At the end of a robot's forearm, one part must hold the gears that bend the hand, in a closed room full of grease. Its datum is the point where the forearm's axis and the cross axis meet. 140 mm behind it, the forearm ends in an 84 mm register, 5 mm deep, and sixteen M4 screws on a 103 mm circle. A shaft cartridge of 50 mm enters from there, and its flange seats 144 mm behind the datum with four M4 screws on 62 mm. On one side, a reducer's flange, 95 mm across with twelve M3 screws on 84 mm, seats 49 mm from the datum, with a 74 mm body reaching 16 mm inward. On the other, a 70 mm cap closes the room; it seats 38 mm from the datum with six M4 screws on 84 mm. The hand swings round the part 61 mm from the cross axis, and its side plate passes 65 mm out. A stalled arm presses the tool with 1.05 kN, 148 mm ahead of the datum. 500 a year.

The two gears must meet at one point, so the seats of cartridge and reducer belong in one piece. I cast it in A356, because every gram here loads the whole arm. One sand core forms the T-shaped room, and three machining directions reach every seat.

The barrel round the cross axis has a radius of 58 mm with walls of about 7, so the hand clears it by 3 mm. Its rim ends at 63.5 mm, 1.5 short of the side plate.

The neck is about 70 mm across over the 50 mm bore. At 90 mm behind the datum the stalled arm bends it with 1.05 × 238 = 250 N m, or about 10 MPa, so casting thickness governs and not strength.

The rear face has a 4 mm spigot for the register and a dowel, so that the ring of screws fits one way only. An O-ring seat lies in the reducer's mouth. A slot in the rim takes a key that marks the joint's zero.

The model, in build123d:

```python
"""Wrist housing."""

import math
from collections import namedtuple
from dataclasses import dataclass
from functools import cache
from build123d import *

FOREARM = 770  # from the elbow along the forearm's axis to the wrist centre, which is the datum and the origin here
STOCK = 3  # left on cast faces for machining
WIDE_SLIP = 0.15  # the play of large milled registers, which centre no gear
PIN_GRIP = 0.03  # holes for pressed dowels are reamed so much under size
PITCH = {3: 0.5, 4: 0.7, 5: 0.8, 6: 1, 8: 1.25, 10: 1.5, 12: 1.75, 16: 2, 20: 2.5}
CLEAR = {3: 3.4, 4: 4.5, 5: 5.5, 6: 6.6, 8: 9, 10: 11, 12: 13.5}
CAP_HEAD = {3: (5.5, 2.5), 4: (7, 3), 5: (8.5, 4), 6: (10, 5), 8: (13, 6), 10: (16, 8), 12: (18, 10)}  # ISO 4762: head, key
SMALL_GAUGE = 6
CLOCK_D, CLOCK_L, CLOCK_IN = 4, 10, 6  # dowels that let a ring of screws go together one way only
BELOW = (Align.CENTER, Align.CENTER, Align.MAX)


def up(z, x=0, y=0):
    return Plane((x, y, z), (1, 0, 0), (0, 0, 1))


def down(z, x=0, y=0):
    return Plane((x, y, z), (-1, 0, 0), (0, 0, -1))


def near(y, x=0, z=0):
    return Plane((x, y, z), (1, 0, 0), (0, -1, 0))


def far(y, x=0, z=0):
    return Plane((x, y, z), (-1, 0, 0), (0, 1, 0))


def front(x, y=0, z=0):
    return Plane((x, y, z), (0, 1, 0), (1, 0, 0))


def rear(x, y=0, z=0):
    return Plane((x, y, z), (0, -1, 0), (-1, 0, 0))


def on(plane, u, v):
    """A point of a work plane; opposite planes share their coordinates, so that one pattern serves both."""
    return plane.from_local_coords((-u if sum(plane.x_dir) < 0 else u, v, 0))


def places(plane, points=((0, 0),)):
    return [Plane(on(plane, u, v), plane.x_dir, plane.z_dir).location for u, v in points]


def polar(r, angle, u=0, v=0):
    return u + r * math.cos(math.radians(angle)), v + r * math.sin(math.radians(angle))


def bolt_circle(d, count, start=0):
    return [polar(d / 2, start + 360 * k / count) for k in range(count)]


def frame(u0, v0, u1, v1, r=0):
    return [(u0, v0, r), (u1, v0, r), (u1, v1, r), (u0, v1, r)]


Arc = namedtuple("Arc", "start end centre r")  # r is negative where the outline turns clockwise


def corner_arcs(corners):
    """The arcs of a polygon whose corners are (u, v) or (u, v, radius)."""
    points, arcs = [Vector(c[0], c[1]) for c in corners], []
    for k, corner in enumerate(corners):
        p, r = points[k], corner[2] if len(corner) > 2 else 0
        a, b = (p - points[k - 1]).normalized(), (points[(k + 1) % len(points)] - p).normalized()
        turn = math.atan2(a.cross(b).Z, a.dot(b))
        back, r = r * math.tan(abs(turn) / 2), math.copysign(r, turn)
        arcs.append(Arc(p - a * back, p + b * back, p - a * back + Vector(-a.Y, a.X) * r, r))
    return arcs


def arc_face(plane, arcs):
    edges = []
    for arc, following in zip(arcs, arcs[1:] + arcs[:1]):
        chord = arc.end - arc.start
        if chord.length > 1e-6:
            crown = arc.centre + Vector(chord.Y, -chord.X).normalized() * arc.r
            edges.append(Edge.make_three_point_arc(*(on(plane, p.X, p.Y) for p in (arc.start, crown, arc.end))))
        if (following.start - arc.end).length > 1e-6:
            edges.append(Edge.make_line(*(on(plane, p.X, p.Y) for p in (arc.end, following.start))))
    face = Face(Wire(edges))
    return face if face.normal_at().dot(plane.z_dir) > 0 else Face(Wire([e.reversed() for e in edges[::-1]]))


def outline(plane, corners):
    return arc_face(plane, corner_arcs(corners))


def spin(plane, section, mode=Mode.ADD):
    """Revolves a section of (radius, height, corner radius) about the plane's normal."""
    solid = Solid.revolve(outline(Plane.XZ, section), 360, Axis.Z)
    add(solid.moved(plane.location), mode=mode)


@dataclass
class Drilled:
    plane: Plane
    points: list
    d: float
    depth: float
    through: bool = True
    counterbore: tuple = None  # diameter, depth
    countersink: float = 0

    def cut(self):
        with Locations(*places(self.plane, self.points)):
            Cylinder(self.d / 2, self.depth, align=BELOW, mode=Mode.SUBTRACT)
            if self.counterbore:
                Cylinder(self.counterbore[0] / 2, self.counterbore[1], align=BELOW, mode=Mode.SUBTRACT)
            if self.countersink:
                Cone(0, self.countersink / 2, self.countersink / 2, align=BELOW, mode=Mode.SUBTRACT)

    def heads(self, lift=0):
        """Where the screws bear."""
        return places(self.plane.offset(lift - (self.counterbore[1] if self.counterbore else 0)), self.points)


@dataclass
class Reamed(Drilled):
    pilot = property(lambda self: round(self.d - (0.2 if self.d < 13 else 0.5), 1))
    run_on = property(lambda self: 2)

    def cut(self):
        super().cut()
        if not self.through:
            with Locations(*places(self.plane, self.points)):
                Cylinder(self.pilot / 2, self.depth + self.run_on, align=BELOW, mode=Mode.SUBTRACT)


@dataclass
class Tapped(Reamed):
    through: bool = False
    fine: float = 0
    pitch = property(lambda self: self.fine or PITCH[self.d])
    pilot = property(lambda self: round(self.d - self.pitch + 0.01, 1))
    run_on = property(lambda self: 2.5 * self.pitch)

    def threads(self):
        mouths = [on(self.plane, *p) for p in self.points]
        return [{"male": False, "d": self.d, "pitch": self.pitch, "from": list(p), "to": list(p - self.plane.z_dir * self.depth)} for p in mouths]


@dataclass
class Bored:
    """A round seat, depth below its plane and cleared for 'over' above it; with a lead-in chamfer it is a fit, bored to H7 up to 100."""
    plane: Plane
    d: float
    depth: float
    lead: float = 0
    over: float = 0

    def cut(self, mode=Mode.SUBTRACT):
        r = self.d / 2
        mouth = [(r, -self.lead), (r + self.lead, 0), (0, 0)] if self.lead else [(r, self.over), (0, self.over)]
        spin(self.plane, [(0, -self.depth), (r, -self.depth), *mouth], mode)


@dataclass
class Spigot:
    """A round register that stands on its plane, which is faced out to the diameter 'reach'."""
    plane: Plane
    d: float
    height: float
    reach: float
    lead: float = 0.5

    def cut(self, mode=Mode.SUBTRACT):
        r = self.d / 2
        tip = [(r - self.lead, self.height), (r, self.height - self.lead)] if self.lead else [(r, self.height)]
        spin(self.plane, [(r, 0), (self.reach / 2, 0), (self.reach / 2, self.height), *tip], mode)


@dataclass
class Milled:
    """A pocket or face within an outline, from 'over' above its plane to depth below; count repeats it round the plane's normal."""
    plane: Plane
    corners: list
    depth: float = 0
    over: float = 0
    count: int = 1

    def cut(self, mode=Mode.SUBTRACT):
        floor, axis = outline(self.plane.offset(-self.depth), self.corners), Axis(self.plane.origin, self.plane.z_dir)
        floors = [floor.rotate(axis, 360 * k / self.count) for k in range(self.count)]
        extrude(floors, self.depth + self.over, dir=self.plane.z_dir, mode=mode)


@dataclass
class Faced(Milled):
    """An open face, with nothing round it that stands higher."""
    over: float = 6


def machine(cuts):
    for feature in cuts:
        feature.cut()


def clock_hole(plane, point, pressed):
    return Reamed(plane, [point], CLOCK_D - PIN_GRIP if pressed else CLOCK_D + 0.02, CLOCK_IN if pressed else CLOCK_L - CLOCK_IN + 0.5, through=False)


def gauge_slot(plane, r, depth, underneath=True):
    """Open outward from the radius r; the mastering key lies in two of them."""
    w = SMALL_GAUGE / 2
    return Milled(plane, frame(-w, -r - 16, w, -r, w) if underneath else frame(r, -w, r + 16, w, w), depth, over=1)


FACE_DEPTH = 1.2
FACE_WIDTH = 2


def ring_seat(plane, bore):
    return Bored(plane, bore + 2 * FACE_WIDTH, FACE_DEPTH)


def sealed_seat(plane, d, depth, kind=Bored):
    """A unit's seat, with an O-ring in its mouth."""
    return ring_seat(plane, d), kind(plane.offset(-FACE_DEPTH), d, depth - FACE_DEPTH, lead=0.5)


Unit = namedtuple("Unit", "od flange pcd count screw body depth out_z out_d out_pcd out_count out_screw out_thread shaft sunk")
WAVE_20 = Unit(95, 8, 84, 12, 3, 74, 16, 16, 62, 46, 8, 4, 8.5, 28, 0)  # the reducer, a strain wave unit


def unit_holes(unit):
    return Drilled(up(unit.flange), bolt_circle(unit.pcd, unit.count, 180 / unit.count), CLEAR[unit.screw], unit.flange, counterbore=(CAP_HEAD[unit.screw][0] + 0.5, unit.sunk) if unit.sunk else None)


FOREARM_END = 630
COLLAR_BOLTS = bolt_circle(103, 16, 11.25)
COLLAR_CLOCK = (0, 48)
COLLAR_R, WRIST_SPIGOT = 56, 84
WRIST_R, WRIST_RIM, WRIST_FAR, CAP_BORE = 58, -63.5, 38, 70
J5_SEAT = 49  # from the wrist centre toward the hand's side plate
WRIST_FACE = FOREARM_END - FOREARM
WRIST_END = WRIST_FACE - 4
J5_GAUGE_R = 53
CARTRIDGE_D, CARTRIDGE_BOLTS, CAP_BOLTS = 50, bolt_circle(62, 4, 45), bolt_circle(84, 6)
WRIST_CUTS = [
    Faced(near(WRIST_RIM), frame(-70, -70, 70, 70)),
    Bored(near(WRIST_RIM), WAVE_20.od + 2, -WRIST_RIM - J5_SEAT),
    *sealed_seat(near(-J5_SEAT), WAVE_20.body, WAVE_20.depth + 2),
    Tapped(near(-J5_SEAT), unit_holes(WAVE_20).points, 3, 9),
    Bored(far(WRIST_FAR), 116, 0, over=STOCK + 1),
    Bored(far(WRIST_FAR), CAP_BORE, 12, lead=1),
    Tapped(far(WRIST_FAR), CAP_BOLTS, 4, 6.6),
    Faced(rear(WRIST_END), frame(-60, -60, 60, 60)),
    Spigot(rear(WRIST_FACE), WRIST_SPIGOT - WIDE_SLIP, WRIST_FACE - WRIST_END, 120),
    Bored(rear(WRIST_END), CARTRIDGE_D, 100, lead=1),
    Tapped(rear(WRIST_FACE), COLLAR_BOLTS, 4, 10),
    Tapped(rear(WRIST_END), CARTRIDGE_BOLTS, 4, 8),
    clock_hole(rear(WRIST_FACE), COLLAR_CLOCK, True),
    gauge_slot(near(WRIST_RIM), J5_GAUGE_R, 4),
]


@cache
def wrist_housing_skin():
    with BuildPart() as housing:
        spin(far(0), [(0, WRIST_RIM - 3.6), (43, WRIST_RIM - 3.6), (WRIST_R, WRIST_RIM - 2), (WRIST_R, WRIST_FAR + 1, 14), (30, WRIST_FAR + 3.7), (0, WRIST_FAR + 3.7)])
        spin(front(0), [(0, WRIST_END - 3.9), (20, WRIST_END - 3.9), (44, WRIST_END - 1.7), (44.5, WRIST_FACE - 3), (COLLAR_R, WRIST_FACE - 2), (COLLAR_R, -120, 4), (43, -111, 8), (35, -90, 30), (34, -40), (0, -40)])
        fillet(housing.edges(Select.NEW), 3)
        spin(down(-30, -95), [(0, 0), (11, 0), (9, 12, 3), (0, 12)])  # boss under the neck
    return housing.part


@cache
def wrist_housing_cores():
    with BuildPart() as core:
        spin(far(0), [(0, -90), (45, -88), (45, -J5_SEAT - 3), (34, -J5_SEAT - 2.5), (34, -34), (WRIST_R - 7, -30, 5), (WRIST_R - 7, 26.5, 6), (32, 27), (32, 60), (0, 62)])
        spin(front(0), [(0, WRIST_END - 32), (22, WRIST_END - 30), (22, -30), (0, -30)])
    return [core.part]


with BuildPart() as housing:
    add(wrist_housing_skin())
    add(wrist_housing_cores(), mode=Mode.SUBTRACT)
    machine(WRIST_CUTS)

result = housing.part
```
